One person lifts the end of a livestock scale by two folding handles. This part joins each handle's grip tube to its pivot on the frame and stops the handle when it is level. We build 300 a year.

Measure from the pivot axis. The pin is 14 mm and leaves 21 mm between the bracket and the washer. The grip tube is 22 mm outside with a 3 mm wall, in line with the pivot and welded to the part's outer end. The hand lifts with 250 N, 570 mm out. Behind the pivot is a fixed stop: its flat top is 15 mm below the axis when the handle is level, and runs from 19 mm behind the axis to the frame's leg at 37 mm. When not in use the handle hangs straight down, and it must swing up past stop and leg. It is painted and stays outdoors.

A lift of 250 N at 570 mm is 143 N·m, and the stop has only a short lever to answer it. At about 24 mm behind the pivot it pushes back with some 5.9 kN. I make the head solid for that, from S355 plate 20 mm thick, which leaves 0.5 mm of play on each side.

It is 30 mm high, so its lower edge meets the stop exactly when level. The tail runs 31 mm behind the pivot and clears the leg as it turns. Across the 14.5 mm pin hole the stress is 143,000 / 2,660 mm³ = 54 MPa.

The outer end tapers to 24 mm, which leaves a 1 mm step above and below the tube for the weld. That step is too small for a fillet weld: the lift bends the joint with 250 N x 516 mm = 129 N·m, and a 0.7 mm throat would see over 450 MPa, more than S355 bears. So the tube is butt-welded to the head's flat end through its full 3 mm wall, and I ask the tube's designer to bevel that end for it, 3 mm at 45° from the outside. The stress there is 129,000 / 753 mm³ = 171 MPa. At each side the tube overhangs the 20 mm plate by 1 mm, which costs the weld less than 1% of its strength against the lift. The outline is laser-cut with 5 mm corners, and the pin hole is drilled.

The part in CadQuery (millimetres):

```python
"""Handle head."""

import cadquery as cq

HANDLE_D = 22
HANDLE_TAIL = 31
HANDLE_HEAD = 85
HANDLE_W = 30
HANDLE_NECK = 12
HANDLE_T = 20
HANDLE_HOLE = 14.5

end = HANDLE_HEAD - HANDLE_TAIL  # the tube's bevelled end is butt-welded to this face
side = [(-HANDLE_TAIL, HANDLE_W / 2), (end - HANDLE_NECK, HANDLE_W / 2), (end, HANDLE_D / 2 + 1)]

result = (
    cq.Workplane("XY")
    .polyline([(x, -y) for x, y in side] + side[::-1])
    .close()
    .extrude(HANDLE_T / 2, both=True)
    .edges("|Z and (not >X)")
    .fillet(5)
    .faces(">Z")
    .workplane(origin=(0, 0, 0))
    .hole(HANDLE_HOLE)
)
```
